Mains voltage on this machine must stay in one closed box under the base. The base is the lid: it has M4 threads at x = ±140, y = -40 and 15 from the box's middle, and y = -61 is its front edge. It stands 200 mm above the bench. To the right, another part begins at x = 151.

Inside goes a 24 V supply, 159 x 97 x 30 mm, 0.48 kg, with M3 threads in its underside on 117 x 77 mm; a screw may enter only 2 mm. Its terminals are at the right-hand end and it gives off some 20 W. The mains inlet faces the front: cut-out 27.5 x 47.5, flange 51.5 high, two M3 screws 40 apart, 32 mm deep behind. The 24 V pair and an earth lead leave at the back through an M12 gland. An M5 earth stud is needed. No opening may be wider than 4 mm, or nearer than 30 mm to the terminals. One box.

One cross-shaped blank makes the whole box: floor, two ends with flanges, front and back, in six bends. I take 5052, which folds at a 2 mm inside radius where 6061-T6 may crack. The 2 mm floor also suits the supply: an M3 x 4 screw enters it by exactly the 2 mm allowed.

Outside it measures 260 x 112 x 70 mm. The inlet's flange sets the height, the supply's 97 mm the depth. The supply sits to the left, and about 45 mm remain between its end and the inlet's body for wiring. The flanges reach 18 mm out, to x = ±148, with 4.5 mm holes over the base's threads. Front and back stop 0.5 mm short of the base, so the flanges seat first.

Eleven slots, 3 x 36 mm, in front and back let air cross the supply's case. They end 34 mm before the terminals. The gland has a 12.2 mm hole in the back, and the earth stud a 5.5 mm hole in the floor near the inlet.

The model, in build123d:

```python
"""Supply box."""

from build123d import *

CLEAR = {3: 3.4, 4: 4.5, 5: 5.5, 6: 6.6}
BOX_L = 260
BOX_W = 112
BOX_H = 70
BOX_T = 2
BOX_R = 2
BOX_FLANGE, BOX_SCREW_OUT, BOX_SCREW_Y, BOX_GAP = 18, 10, (-40, 15), 0.5
VENT_L, VENT_W, VENT_PITCH, VENTS, VENT_MIDDLE = 36, 3, 10, 11, -65  # they face the supply's closed case, and end 34 short of its terminals
SUPPLY_X = -42
SUPPLY_HOLES = (117, 77)
WALL_MIDDLE, INLET_X = 35, 96
INLET_CUT = (27.5, 47.5)
INLET_SCREW_PITCH = 40
GLAND_AT, GLAND_HOLE, BOX_STUD_AT = (60, 22), 12.2, (95, 28)  # the gland grips the 24 V pair and the earth lead in the back wall


def corners(pitch_x, pitch_y, centre=(0, 0)):
    return [(centre[0] + i * pitch_x / 2, centre[1] + j * pitch_y / 2) for i, j in ((-1, -1), (-1, 1), (1, 1), (1, -1))]


def row(pitch, count):
    return [(k - (count - 1) / 2) * pitch for k in range(count)]


BOX_SCREWS = [(x, y) for x in row(BOX_L + 2 * BOX_SCREW_OUT, 2) for y in BOX_SCREW_Y]
SUPPLY_SCREWS = corners(*SUPPLY_HOLES, (SUPPLY_X, 0))
VENT_X = [VENT_MIDDLE + x for x in row(VENT_PITCH, VENTS)]


def box_front():
    """The cut-out for the inlet, and vents."""
    with BuildSketch() as cuts:
        with Locations((INLET_X, WALL_MIDDLE)):
            RectangleRounded(*INLET_CUT, 1)
            with GridLocations(INLET_SCREW_PITCH, 0, 2, 1):
                Circle(CLEAR[3] / 2)
        with Locations(*[(x, WALL_MIDDLE) for x in VENT_X]):
            SlotOverall(VENT_L, VENT_W, rotation=90)
    return cuts.sketch


def box_back():
    """The hole for the gland, and vents."""
    with BuildSketch() as cuts:
        with Locations(GLAND_AT):
            Circle(GLAND_HOLE / 2)
        with Locations(*[(x, WALL_MIDDLE) for x in VENT_X]):
            SlotOverall(VENT_L, VENT_W, rotation=90)
    return cuts.sketch


half, bend = BOX_T / 2, BOX_R + BOX_T
end, side, top = BOX_L / 2 - half, BOX_W / 2 - half, BOX_H - half
tip, front, back = BOX_L / 2 + BOX_FLANGE, box_front(), box_back()
with BuildPart() as box:
    with BuildLine(Plane.XZ) as hat:  # floor, ends and flanges
        FilletPolyline((-tip, top), (-end, top), (-end, half), (end, half), (end, top), (tip, top), radius=BOX_R + half)
    with BuildSketch(Plane.YZ.offset(-tip)):
        with Locations((0, top)):
            Rectangle(BOX_W - 2 * bend, BOX_T)
    sweep(path=hat.line)
    with BuildLine(Plane.YZ) as channel:  # front and back
        FilletPolyline((-side, BOX_H - BOX_GAP), (-side, half), (side, half), (side, BOX_H - BOX_GAP), radius=BOX_R + half)
    with BuildSketch(Plane.XY.offset(BOX_H - BOX_GAP)):
        with Locations((0, -side)):
            Rectangle(BOX_L - 2 * bend, BOX_T)
    sweep(path=channel.line)
    extrude(Plane.XZ.offset(BOX_W / 2) * front, amount=-BOX_T, mode=Mode.SUBTRACT)
    extrude(Plane.XZ.offset(-BOX_W / 2) * back, amount=BOX_T, mode=Mode.SUBTRACT)
    with Locations(*SUPPLY_SCREWS):
        Hole(CLEAR[3] / 2)
    with Locations(BOX_STUD_AT):
        Hole(CLEAR[5] / 2)
    with Locations(*BOX_SCREWS):
        Hole(CLEAR[4] / 2)

result = box.part
```
